Design the upright post of a desk globe. It stands on a stone base and carries a metal arm that holds the ball. Heights are from the stone's top face.

- Stone: flat, 77 mm across, with a 7 mm hole in the middle
- A central M6 rod runs up through the post into the arm and clamps everything with 1250 N.
- Arm: a round neck of 13.3 mm, its end face 92 mm up and flat to 12 mm diameter. The neck stays plain for 15 mm above that end. The post must centre it.
- A hand on the ball adds 100 N downward, 7.5 mm off the post's axis.
- It is the most visible part of the stand and should look traditional.
- Indoor air, 30 to 70% humidity
- 10,000 a year

Turned wood gives the traditional look, and with the grain along the axis it is strong in the clamp's direction and hardly changes length with humidity. I use acacia, bored from both ends and turned, then varnished.

The post is 98 mm tall. A socket of 13.5 mm, 6 mm deep, centres the neck and leaves 0.1 mm all round for glue. The neck's end presses on the socket's floor with about 18 MPa, which is why the grain must stand upright. A 7 mm bore clears the rod.

The foot is 44 mm across, for a broad seat on the stone. Above it the waist narrows to just under 25 mm, where clamp and hand together cause only about 3 MPa, plus 0.5 MPa of bending. The rim and rounded cap are there for looks. The cap's flat top is 16 mm wide, so the socket keeps a 1.25 mm edge, not a feather edge.

CAD program (FreeCAD, mm):

```python
"""Stem."""

import math

import FreeCAD as App
import Part
from FreeCAD import Vector

NECK_SINK = 6
STEM_D, STEM_H, STEM_EDGE = 44, 98, 2
BUN_H, BUN_ROUND, WAIST_D, WAIST_Z, WAIST_COVE = 9, 6, 24, 13, 3
BELLY_D, BELLY_Z, BELLY_ROUND = 35.5, 45, 500
RIM_Z, RIM_H, RIM_EDGE = 78, 2, 1
CAP_D, CAP_Z, CAP_ROUND, CAP_FLAT_D = 38, 93, 8, 16
ROD_HOLE = 7
NECK_HOLE = 13.5


def outline(*corners):
    """A closed half section of (r, z) or (r, z, corner radius)."""
    points = [Vector(c[0], 0, c[1]) for c in corners]
    arcs, ends = [], []
    for i, corner in enumerate(corners):
        point = points[i]
        if len(corner) == 2:
            arcs.append(None)
            ends.append((point, point))
            continue
        radius = corner[2]
        back = (points[i - 1] - point).normalize()
        ahead = (points[(i + 1) % len(points)] - point).normalize()
        half = back.getAngle(ahead) / 2
        setback = radius / math.tan(half)
        start, end = point + back * setback, point + ahead * setback
        middle = point + (back + ahead).normalize() * (radius / math.sin(half) - radius)
        arcs.append(Part.Arc(start, middle, end).toShape())
        ends.append((start, end))

    edges = []
    for i, arc in enumerate(arcs):
        if arc:
            edges.append(arc)
        edges.append(Part.LineSegment(ends[i][1], ends[(i + 1) % len(ends)][0]).toShape())
    return Part.Face(Part.Wire(edges))


r, bore, cap = STEM_D / 2, ROD_HOLE / 2, CAP_D / 2
section = outline((bore, 0), (r, 0, STEM_EDGE), (r, BUN_H, BUN_ROUND), (WAIST_D / 2, WAIST_Z, WAIST_COVE),
                  (BELLY_D / 2, BELLY_Z, BELLY_ROUND), (r, RIM_Z - RIM_H), (r, RIM_Z, RIM_EDGE),
                  (cap, RIM_Z), (cap, CAP_Z, CAP_ROUND), (CAP_FLAT_D / 2, STEM_H),
                  (NECK_HOLE / 2, STEM_H), (NECK_HOLE / 2, STEM_H - NECK_SINK), (bore, STEM_H - NECK_SINK))

result = section.revolve(Vector(0, 0, 0), Vector(0, 0, 1), 360)
Part.show(result)
```
